A lamp head's round LED board needs cooling and a carrier. This part stands on a flange inside the head's housing. The datum is that flange, on the axis; X points to the wires.

- Housing bore: 56.2 mm, widening upward by 1 degree a side. It has 2.8 mm holes at height 4.5 on both Y sides, for M2.5 screws.
- The board, 45 mm across, faces down with its back at height 10.
- A diffuser below it, 51 mm across with flats 47.4 apart, is held by two screws from above, at Y ±20. Their heads are 4.2 across.
- A plug, 4.8 by 3.8 mm, comes in from the X side at Y 4, height 6.3.
- Heat: about 2.5 W, in still room air. The space above is open, and the metal housing, 60 mm across and 14 high outside, helps to shed it.
- 5,000 a year.

The part is a lid that conducts: flat inside against the board, finned outside, with a skirt that centres it. Die-cast A380 gives all this in one shot; a slide forms the plug's window.

The skirt is 55.9 mm across at its foot and widens by 1 degree with the bore. The roof is 2 mm thick at height 10. Three ring fins, 2 mm high, stand on it; low rings cast easily and work at any angle of the head. With the housing's outside, roughly 6,300 mm² sheds 2.5 W. At 10 W/m²K that is about 40 K of rise, to be tested.

The inside is flat at Y ±24.2. This follows the diffuser and thickens the wall to about 4 mm at the two M2.5 threads. Two pockets in the outer fin give the diffuser's screw heads a flat seat.

The model, in CadQuery:

```python
"""Heat sink."""

from math import radians, sqrt, tan
import cadquery as cq

DRAFT = 1.0  # on cast and moulded walls that would be straight
BOARD_T = 1.6
GH_HEADER = (4.25, 5.75, 4.05)
HOUSING_H = 14
HOUSING_LIP = 1.5
BEZEL_FLANGE_T = 1
BEZEL_Z = HOUSING_LIP - HOUSING_H / 2
SINK_Z = BEZEL_Z + BEZEL_FLANGE_T
SINK_D, SINK_H, SINK_ROOM_H, SINK_BORE, SINK_FLAT = 55.9, 12, 10, 53.2, 24.2
SINK_CROWN_D, SINK_CROWN_H = 46, 2
SINK_GROOVES = ((3, 7.5), (9, 14), (15.5, 21))  # the crown is three ring fins
LED_SCREW_R = 20
WIRE_Y = 4
WIRE_Z = SINK_Z + SINK_ROOM_H - BOARD_T - GH_HEADER[0] / 2
SINK_WINDOW_W, SINK_WINDOW_H = 7, 5.5  # passes the LEDs' plug


def slope(degrees):
    return tan(radians(degrees))


def flatted_round(d, flat, z0, z1, draft):
    """A round with two flats across Y at z0, which narrows by the draft toward z1."""
    r = d / 2
    x = sqrt(r**2 - flat**2)
    return (
        cq.Workplane("XY", origin=(0, 0, z0))
        .moveTo(x, -flat)
        .threePointArc((r, 0), (x, flat))
        .lineTo(-x, flat)
        .threePointArc((-r, 0), (-x, -flat))
        .close()
        .extrude(z1 - z0, taper=draft)
    )


def sink_window():
    mouth, end = SINK_D / 2 + 2, SINK_BORE / 2 - 3
    outline = cq.Sketch().rect(SINK_WINDOW_W + 0.2, SINK_WINDOW_H + 0.2).vertices().fillet(1)
    return (
        cq.Workplane("YZ", origin=(mouth, WIRE_Y, WIRE_Z - SINK_Z))
        .placeSketch(outline)
        .extrude(end - mouth, taper=DRAFT)
    )


as_cast = False

top = SINK_D / 2 + (SINK_H - 1) * slope(DRAFT)
crown_z = SINK_H + SINK_CROWN_H
sink = (
    cq.Workplane("XZ")
    .polyline([
        (0, 0),
        (SINK_D / 2, 0),
        (top, SINK_H - 1),
        (top - 1, SINK_H),
        (SINK_CROWN_D / 2, SINK_H),
        (SINK_CROWN_D / 2 - 0.5, crown_z),
        (0, crown_z),
    ])
    .close()
    .revolve(360, (0, 0, 0), (0, 1, 0))
    .cut(flatted_round(SINK_BORE, SINK_FLAT, 0, SINK_ROOM_H, 2 * DRAFT))
)

for r0, r1 in SINK_GROOVES:
    groove = (
        cq.Sketch()
        .polygon([(r0, crown_z), (r0 + 0.2, SINK_H), (r1 - 0.2, SINK_H), (r1, crown_z), (r0, crown_z)])
        .vertices("<Y")
        .fillet(0.5)
    )
    sink = sink.cut(cq.Workplane("XZ").placeSketch(groove).revolve(360, (0, 0, 0), (0, 1, 0)))

sink = sink.cut(sink_window())

# flat seats for the LED screws, open to the rim
seat_y0, seat_y1 = LED_SCREW_R - 3, SINK_D / 2
seat_y = (seat_y0 + seat_y1) / 2
seat = cq.Sketch().rect(6.4, seat_y1 - seat_y0).vertices().fillet(2.8)
sink = sink.cut(
    cq.Workplane("XY", origin=(0, 0, crown_z))
    .pushPoints([(0, seat_y), (0, -seat_y)])
    .placeSketch(seat)
    .extrude(-SINK_CROWN_H, taper=3 * DRAFT)
)

# screw holes, 2.6 across at the seats
screw_depth = SINK_H - SINK_ROOM_H
sink = sink.cut(
    cq.Workplane("XY", origin=(0, 0, SINK_ROOM_H))
    .pushPoints([(0, LED_SCREW_R), (0, -LED_SCREW_R)])
    .circle(2.6 / 2 + screw_depth * slope(2 * DRAFT))
    .extrude(screw_depth, taper=2 * DRAFT)
)

if not as_cast:
    sink = sink.cut(
        cq.Workplane("XZ", origin=(0, 0, -SINK_Z)).circle(2.5 / 2).extrude(SINK_D, both=True)
    )

result = sink
```
